- Two of these stand either side of a pump's gearmotor and join its mount to a plate 260 mm further aft. A tie rod that closes the hull pulls on that plate.
- Datum: the mount's face, on the rail's centreline, 32 mm from the motor's axis.
- One M5 screw enters each end on the centreline, by 10 mm.
- On top, a cable duct stands on two feet, 10 mm wide, each with an M3 screw, at 60 and 188 mm.
- Room: the mount's barrel has a radius of 26 mm over the first 58 mm, and the gearbox behind it 21 mm. A battery with an 85 mm bore slides round the whole group.
- Tension: 1.1 kN shared by the pair, 1.8 kN when gas pressure opens the relief valve.
- Dry air inside the hull; 80 a year.

At worst each rail pulls 0.9 kN. A 10 × 15 mm bar, less its M5 hole, has about 130 mm², so the stress is only 7 MPa. Threads and room set the section instead.

Ten millimetres leaves 2.5 mm of metal either side of an M5 thread and matches the duct's feet. The inner face stands 1 mm off the mount's barrel and 6 mm off the gearbox, and the outer corners lie at a radius of 37.8 mm, 4.7 mm inside the battery's bore.

The rail is therefore 6061 flat bar, sawn to 260 mm. The end threads are 12 mm deep for 10 mm of screw, and the two M3 holes on top are 7 mm deep. No face needs milling to shape.

The model, in FreeCAD:

```python
"""Pump rail."""

import math
import FreeCAD as App
import Part
from FreeCAD import Vector

AFT = Vector(1, 0, 0)
FORE = Vector(-1, 0, 0)
DOWN = Vector(0, 0, -1)
BULKHEAD_X, BULKHEAD_T = 362, 12
FRAME_X = BULKHEAD_X + BULKHEAD_T
MOUNT_WALL = 6
RAIL_W = 10
RAIL_H = 15
RAIL_L = 260
RAIL_X = FRAME_X + MOUNT_WALL
DUCT_X = 398
DUCT_L = 212
DUCT_FEET = (-64, 64)
COARSE = {3: 0.5, 4: 0.7, 5: 0.8, 6: 1, 8: 1.25, 10: 1.5}
POINT = math.tan(math.radians(31))  # of a 118 degree drill


def holes(part, spots, along, d, depth, pitch):
    """Holes that enter at the spots. A blind one ends in the drill's point."""
    core, floor = (d - pitch) / 2, depth + 2.5 * pitch
    for spot in spots:
        thread = Part.makeCylinder(d / 2, depth + 1, spot - along, along)
        drill = Part.makeCylinder(core, floor + 1, spot - along, along)
        tip = Part.makeCone(core, 0, core * POINT, spot + along * floor, along)
        tool = thread.multiFuse([drill, tip]).removeSplitter()
        part = part.cut(tool)
    return part


def tap(part, spots, along, size, depth):
    return holes(part, spots, along, size, depth, COARSE[size])


rail = Part.makeBox(RAIL_L, RAIL_W, RAIL_H, Vector(0, -RAIL_W / 2, -RAIL_H / 2))
rail = tap(rail, [Vector(0, 0, 0)], AFT, 5, 12)
rail = tap(rail, [Vector(RAIL_L, 0, 0)], FORE, 5, 12)
rail = tap(rail, [Vector(DUCT_X + DUCT_L / 2 + x - RAIL_X, 0, RAIL_H / 2) for x in DUCT_FEET], DOWN, 3, 7)

result = rail
Part.show(result)
```
